A welding robot carries its wire on a spool in a round, open case. The lid keeps dust and spatter off the wire, and an operator takes it off by hand at every spool change.

Heights are along the spool's axis, from the case's back.

- Case mouth at 30 mm: 310 mm bore, narrowing inwards at 2° a side. At the wire's outlet a flat, 20 mm wide, runs up inside the wall to the mouth; at a height of 25 mm it is 154.4 mm from the axis.
- Fixed axle, 20 mm across, ending at 78 mm with an M8 thread.
- Spool 200 mm across, up to 69 mm. Its nut, 74 mm across, turns with it and ends at 77 mm.
- A hand knob with an 18 mm collar and an M8 stud, 16 mm long, holds the lid on the axle.
- Nothing may rub on the turning spool.
- Yearly need: 800.

At 800 a year a mould pays for a shell this size, and ABS takes knocks and needs no paint. The wall is 3 mm throughout.

The knob pulls the flat middle of the lid onto the axle's end, so its force never reaches the case. The rim only dips 5 mm into the mouth. It is 308 mm across, which leaves about 1 mm all round, and 0.4 mm at the outlet's flat: a loose lap that goes in by hand. Spatter that flies straight into the gap ends at the back of the case, about 50 mm outside the spool.

From the rim the lid slopes to a flat top about 185 mm across. The slope follows the spool and stays about 6 mm off its edge, while the flat stays 1 mm above the nut. The slope also lets the lid leave the mould, and the short skirt tapers by about 2° for the same reason. The 9 mm hole for the knob is drilled afterwards.

The part in CadQuery (millimetres):

```python
"""Spool lid."""

import cadquery as cq

CLEARANCE = {3: 3.4, 4: 4.5, 5: 5.5, 6: 6.6, 8: 9, 10: 11, 12: 13.5, 16: 18}
SPOOL_CASE_D = 316
SPOOL_CASE_DEEP = 30
SPOOL_CASE_WALL = 3
SPOOL_LID_D, SPOOL_LID_TOP, SPOOL_LID_HIGH, SPOOL_LID_LAP = SPOOL_CASE_D - 2 * SPOOL_CASE_WALL - 2, 200, 81, 5
AXLE_END = SPOOL_LID_HIGH - SPOOL_CASE_WALL
KNOB_THREAD = 8

wall, deep, start = SPOOL_CASE_WALL, SPOOL_CASE_DEEP, SPOOL_CASE_DEEP - SPOOL_LID_LAP
r, crown = SPOOL_LID_D / 2, SPOOL_LID_TOP / 2
section = [(0, AXLE_END, 0), (crown - 1.1, AXLE_END, 17), (r - wall - 0.3, deep + 2.6, 3), (r - wall, start, 0), (r, start, 0), (r - 0.3, deep + 4, 6), (crown, SPOOL_LID_HIGH, 20), (0, SPOOL_LID_HIGH, 0)]

# each corner of the section is (x, z, radius)
profile = cq.Sketch().polygon([(x, z) for x, z, _ in section + section[:1]])
for x, z, radius in section:
    if radius:
        profile = profile.vertices(cq.selectors.NearestToPointSelector((x, z, 0))).fillet(radius).reset()

lid = (
    cq.Workplane("XZ")
    .placeSketch(profile)
    .revolve(360, (0, 0, 0), (0, 1, 0))
)
lid = (
    lid.copyWorkplane(cq.Workplane("XY", origin=(0, 0, SPOOL_LID_HIGH)))
    .pushPoints([(0, 0)])
    .hole(CLEARANCE[KNOB_THREAD])
)

result = lid
```
